Under the nose of a drone, a loop key cuts all drive power when someone pulls it out; this part holds the key's socket. At station 108 mm the hull's outside lies 40 mm below the parting plane, and its wall is 1 mm thick. The socket measures 10.2 x 5.2 x 12 mm, with its mouth facing down and two thin leads at its top. The key's grip has the same section, stands 15 mm out of the mouth, and must not project from the hull, yet fingers have to get hold of it. Above, a deck's underside lies 2 mm below the parting plane; behind, a frame's face stands at station 129.5. Allow for a pull of 30 N, rain, and -20 to 40 °C. We make 60 aircraft a year with one each.

I put the socket's mouth 22 mm below the parting plane. The key's grip then ends at 37 mm, 3 mm inside the hull. Round it goes a cup of 30 mm bore, which leaves 12 mm beside each flat side of the key for a fingertip.

The cup's rim has to follow a doubly curved hull, and printed PA12 does that without a tool. The wall is 1.5 mm and ends flush with the hull's outside. A 2 mm flange, 42 mm across, is bonded to the hull's inside; it reaches station 129 and just clears the frame.

The socket is glued into a pocket of 10.4 x 5.4 mm. At its top the opening narrows to 8.2 x 3.7 mm: the leads pass, and the lip takes the push when the key goes in. On the way out the glue holds; 30 N on some 370 mm² is 0.08 MPa.

The part in build123d (millimetres):

```python
"""Arming cup. It lies flush in the hull, and holds the arming socket in its roof."""

import functools
import math
from bisect import bisect
from itertools import accumulate
from build123d import *

CUT, KEEP = Mode.SUBTRACT, Mode.INTERSECT
SHELL = 1
BOND = 0.1  # glue round the socket, and between flange and hull
DRAFT = 3  # of the forming tools
POD_END = 1075
POD_ROWS = ((0, 0, 0, 0, 2, 2), (10, 25, 14, 14, 2.1, 2.1), (35, 45, 25, 28, 2.2, 2.2), (80, 64, 36, 44, 2.2, 2.3), (135, 75, 43, 56, 2.2, 2.5), (200, 80, 48, 66, 2.2, 2.9),
            (300, 84, 54, 74, 2.2, 3.6), (430, 85, 58, 78, 2.2, 4.6), (530, 83, 58, 80, 2.2, 4.6), (630, 74, 55, 72, 2.2, 4), (760, 56, 46, 55, 2.2, 3), (900, 41, 37, 40, 2.1, 2.3), (POD_END, 33, 33, 33, 2, 2))
ARMING = (10.2, 5.2, 12)
ARMING_Y = 108
ARMING_Z = -22
ARMING_CUP = (30, 1.5)


def block(xs, ys, zs, mode=Mode.ADD):
    """A box feature between limits; a single number is a width about the middle."""
    limits = [v if isinstance(v, (tuple, list)) else (-v / 2, v / 2) for v in (xs, ys, zs)]
    with Locations(tuple(sum(v) / 2 for v in limits)):
        Box(*(abs(v[1] - v[0]) for v in limits), mode=mode)


def barrel(d, span, at=(0, 0), axis="Z", mode=Mode.ADD):
    """A round boss or bore along an axis; at gives the other two coordinates."""
    mid = sum(span) / 2
    where, turn = {"X": ((mid, *at), (0, 90, 0)), "Y": ((at[0], mid, at[1]), (90, 0, 0)), "Z": ((*at, mid), (0, 0, 0))}[axis]
    with Locations(where):
        Cylinder(d / 2, abs(span[1] - span[0]), rotation=turn, mode=mode)


def glide(rows, t):
    """The row at t, on curves that pass through the given rows and never overshoot them."""
    rates = [[(v - u) / (b[0] - a[0]) for u, v in zip(a, b)] for a, b in zip(rows, rows[1:])]
    slopes = [rates[0], *([2 * p * q / (p + q) if p * q > 0 else 0 for p, q in zip(a, b)] for a, b in zip(rates, rates[1:])), rates[-1]]
    k = min(max(bisect([r[0] for r in rows], t) - 1, 0), len(rows) - 2)
    h = rows[k + 1][0] - rows[k][0]
    f = (t - rows[k][0]) / h
    return [(1 + 2 * f) * (1 - f) ** 2 * a + f * (1 - f) ** 2 * h * p + f * f * (3 - 2 * f) * b + f * f * (f - 1) * h * q for a, b, p, q in zip(rows[k], rows[k + 1], slopes[k], slopes[k + 1])]


def arch(y, half, base, high, fullness, draft=0):
    """Half a rounded section at station y, from +x over to -x; a negative high hangs below base."""
    lean = math.tan(math.radians(draft)) * abs(high)
    fine = []
    for k in range(401):
        c, rise = math.cos(k * math.pi / 400), abs(math.sin(k * math.pi / 400)) ** (2 / fullness) * (0 < k < 400)
        fine.append(Vector((half - lean * rise) * math.copysign(abs(c) ** (2 / fullness), c), y, base + high * rise))
    run = [0, *accumulate((b - a).length for a, b in zip(fine, fine[1:]))]
    spots = [(bisect(run, s := run[-1] * k / 16) - 1, s) for k in range(1, 16)]
    points = [fine[0], *(fine[i] + (fine[i + 1] - fine[i]) * ((s - run[i]) / (run[i + 1] - run[i])) for i, s in spots), fine[-1]]
    ways = [Vector(-lean, 0, up * high).normalized() * (run[-1] / 16) for up in (1, -1)]
    return Edge.make_spline(points, ways, parameters=list(range(17)), scale=False)


def pod_row(y, wall=0):
    """Station, half width, depth, height and fullness of the surface that lies wall inside the pod's."""
    table = [(math.sqrt(r[0]), *r[1:]) for r in POD_ROWS]
    row, ahead = (glide(table, math.sqrt(s))[1:] for s in (y, y + 0.01))
    slopes = [(b - a) / 0.01 for a, b in zip(row[:3], ahead)]
    shift = wall * math.sin(math.atan(sum(slopes) / 3))
    return (y + shift, *(v + m * shift - wall * math.hypot(1, m) for v, m in zip(row, slopes)), *row[3:])


def pod_arch(y, side, wall, at=None):
    y, half, depth, height, below, above = pod_row(y, wall)
    return arch(y if at is None else at, half, 0, height if side > 0 else -depth, above if side > 0 else below, DRAFT)


@functools.cache
def pod_body(side, wall=0, skirt=1):
    """The upper or lower half of the pod, with a skirt past the parting; with wall, the room inside."""
    wires, last = [], math.sqrt(POD_END + 30)
    for k in range(48):
        edge = pod_arch((0.5 + (last - 0.5) * k / 47) ** 2, side, wall)
        a, b, flare = edge @ 0, edge @ 1, skirt * math.tan(math.radians(DRAFT))
        corners = [b, b + Vector(-flare, 0, -side * skirt), a + Vector(flare, 0, -side * skirt), a]
        wires.append(Wire([edge, *(Edge.make_line(p, q) for p, q in zip(corners, corners[1:]))]))
    return Solid.make_loft(wires)


def stretch(solid, ys, zs=(-200, 200)):
    """What lies of a solid between two stations."""
    return solid & Solid.make_box(400, ys[1] - ys[0], abs(zs[1] - zs[0]), Plane((-200, ys[0], min(zs))))


CUP_D = ARMING_CUP[0] + 2 * ARMING_CUP[1]


def belly(y, half, wall):
    """What lies inside the hull's wall, about station y."""
    return stretch(pod_body(-1, wall), (y - half, y + half))


(bore, wall), (wide, thick, long), at = ARMING_CUP, ARMING, (0, ARMING_Y)
with BuildPart() as flange:
    barrel(CUP_D + 9, (-60, 0), at)
    add(belly(ARMING_Y, 30, SHELL + BOND), mode=KEEP)
    add(belly(ARMING_Y, 31, SHELL + BOND + 2), mode=CUT)
with BuildPart() as cup:
    barrel(CUP_D, (-60, ARMING_Z + wall), at)
    add(belly(ARMING_Y, 30, 0), mode=KEEP)
    add(flange.part)
    barrel(bore, (-60, ARMING_Z), at, mode=CUT)
    with Locations(at):
        block(wide + 3, thick + 3, (ARMING_Z, ARMING_Z + long + wall))
        block(wide + 2 * BOND, thick + 2 * BOND, (ARMING_Z, ARMING_Z + long), CUT)
        block(wide - 2, thick - 1.5, (ARMING_Z, 0), CUT)

result = cup.part
```
